A stereo camera looks out of a painted metal face plate on a greenhouse robot. The opening in front of it has to be closed without spoiling the picture.
- Opening: a slot 120 x 25 mm, with a notch 38 mm wide that goes 8 mm further down at its middle.
- The part sits behind the plate, held by double-sided foam tape 6 mm wide and 0.6 mm thick, which must not show in the opening.
- Two screw bosses begin 30 mm above the centre of the opening's full height.
- A foam mask presses lightly on its back.
- Drips and condensing damp in front, air to 35 °C, wiped clean by hand.
- 50 a year.

Clear view first: I use cast acrylic sheet, which is flat and clear as bought and can be cut by laser with no tool. At 2 mm it is stiff enough to be wiped and to carry the foam behind it.

The outline is a plain rectangle and does not follow the notch, so the tape can be laid in four straight strips. Its size adds up from the opening. In width, 120 mm plus two 6 mm tapes and 1 mm of margin a side makes 134 mm. In height, 25 + 8 mm plus the same makes 47 mm. The margin keeps the tape's edge out of sight. Half the height is 23.5 mm, which stays 6.5 mm below the bosses.

Corners have a 3 mm radius, since sharp ones chip. There are no screw holes: they would start cracks in acrylic, and the tape seals as well as holds.

The model, in build123d:

```python
"""Camera window."""

from functools import cache
from build123d import *

SLOT = (120, 25)
NOTCH = (38, 8)
WINDOW_T = 2
TAPE_W = 6
WINDOW = (SLOT[0] + 2 * TAPE_W + 2, SLOT[1] + NOTCH[1] + 2 * TAPE_W + 2)


def slab(w, l, z0, z1, at=((0, 0),), r=0, mode=Mode.ADD):
    with BuildSketch(Plane.XY.offset(z0)) as outline:
        with Locations(*at):
            RectangleRounded(w, l, r) if r else Rectangle(w, l)
    extrude(outline.sketch, z1 - z0, mode=mode)


@cache
def make_camera_window():
    with BuildPart() as window:
        slab(*WINDOW, -WINDOW_T, 0, r=3)
    return window.part


result = make_camera_window()
```
